At the rear of a belt conveyor this piece carries one end of the drive shaft in a 12 × 28 × 8 mm bearing and is fixed to the outer face of an aluminium rail that ends 30 mm ahead of the shaft. Ahead of the shaft's axis, and level with it, the rail has 5 mm dowels at 40 and 135 and M6 threads at 65 and 115; a cross bar, 15 mm wide, rests 32 mm above the axis on an M5 screw that stands 5 mm out from the rail's face. Belts pull the shaft forward with about 0.5 kN, a stopped cassette pushes the bar rearward with 0.75 kN, 44.5 above the axis, and any piece must fit any rail; 600 a year.

Interchangeable plates mean that the bearing must lie true to the dowels, not to the outline. The outline is therefore only laser-cut, from 10 mm 6061. Bearing seat, bolt holes, dowel hole and slot are then milled in one set-up.

The thickness is the bearing's 8 mm plus a 2 mm shoulder, with a 22 mm bore through it. The seat opens towards the rail and is 0.01 under size, so the outer ring is pressed in.

The rear dowel has a round hole and places the plate. The front one has a slot of 7 × 5.04 mm, which only keeps it level, so a small error in the dowels' spacing can't jam it.

The plate is 169 long and 44 high, and rises over the shaft to carry the cross bar. There the M5 hole stops 4 mm above the bearing's seat. The cassette's push bends the 44 mm section with only 10 N/mm².

CAD program (OpenSCAD, mm):

```openscad
// Left tail plate. x points forward, z up, and y outward from the rail's face at y = 0; the shaft's axis lies at x = -590, z = 0.

$fn = 96;

TOOTH_PITCH = 5;
TEETH = 30;
LONG_TEETH = 530;
IDLER_X = 660;
SHAFT_X = IDLER_X - (LONG_TEETH - TEETH) * TOOTH_PITCH / 2;
PLATE_H = 44;
TAIL_PLATE = 10;
TAIL_BORE = 22;
TAIL_BOLTS = [-525, -475];
TAIL_DOWELS = [-550, -455];
TAIL_DOWEL = 5;
DOWEL_SLOT = [7, 5.04];  // the rear dowel places a tail plate; the front one only keeps it level, in a slot of this length and width
SHAFT_BEARING = [12, 28, 8];  // bore, outer diameter, width
SEAT_GRIP = 0.01;  // the outer rings are pressed into M7 seats
STOP_BAR_Z = 32;
THREAD = 0.8;  // pitch of M5
CLEAR = 6.6;  // clearance hole for M6
eps = 0.01;

// Extrudes a sketch in x and z from y outward over length.
module lengthwise(y, length) {
    translate([0, y + length, 0])
        rotate([90, 0, 0])
            linear_extrude(length)
                children();
}

// Tapped hole down from the origin, drilled three pitches deeper than its thread.
module blind_tap(d, pitch, depth) {
    translate([0, 0, -depth])
        cylinder(d = d, h = depth + eps);
    translate([0, 0, -depth - 3 * pitch])
        cylinder(d = d - pitch, h = depth + 3 * pitch);
}

// Points of the arc that rounds corner p between its neighbours a and b.
function rounded(a, p, b, r) =
    let (
        u = (a - p) / norm(a - p),
        v = (b - p) / norm(b - p),
        half = acos(u * v) / 2,
        c = p + (u + v) / norm(u + v) * r / sin(half),
        start = p + u * r / tan(half) - c,
        from = atan2(start[1], start[0]),
        sweep = sign(cross(p - a, b - p)) * (180 - 2 * half),
        steps = ceil($fn * abs(sweep) / 360)
    )
    [for (i = [0 : steps]) c + r * [cos(from + sweep * i / steps), sin(from + sweep * i / steps)]];

// A polygon; each point's radius rounds that corner.
module outline(points, radii) {
    n = len(points);
    polygon([
        for (i = [0 : n - 1])
            each rounded(points[(i + n - 1) % n], points[i], points[(i + 1) % n], radii[i])
    ]);
}

module slot(length, width) {
    hull()
        for (s = [-1, 1])
            translate([s * (length - width) / 2, 0])
                circle(d = width);
}

module tail_outline() {
    x0 = SHAFT_X - 24;
    x1 = TAIL_DOWELS[1] + 10;
    h = PLATE_H / 2;
    outline(
        [[x0, -h], [x1, -h], [x1, h], [SHAFT_X + 25, h], [SHAFT_X + 15, STOP_BAR_Z], [x0, STOP_BAR_Z]],
        [8, 3, 3, 6, 3, 3]
    );
}

difference() {
    lengthwise(0, TAIL_PLATE)
        difference() {
            tail_outline();
            translate([SHAFT_X, 0])
                circle(d = TAIL_BORE);
            for (x = TAIL_BOLTS)
                translate([x, 0])
                    circle(d = CLEAR);
            translate([TAIL_DOWELS[0], 0])
                circle(d = TAIL_DOWEL);
            translate([TAIL_DOWELS[1], 0])
                slot(DOWEL_SLOT[0], DOWEL_SLOT[1]);
        }

    // bearing seat
    lengthwise(-eps, SHAFT_BEARING[2] + eps)
        translate([SHAFT_X, 0])
            circle(d = SHAFT_BEARING[1] - SEAT_GRIP);

    translate([SHAFT_X, TAIL_PLATE / 2, STOP_BAR_Z])
        blind_tap(5, THREAD, 11.5);
}
```
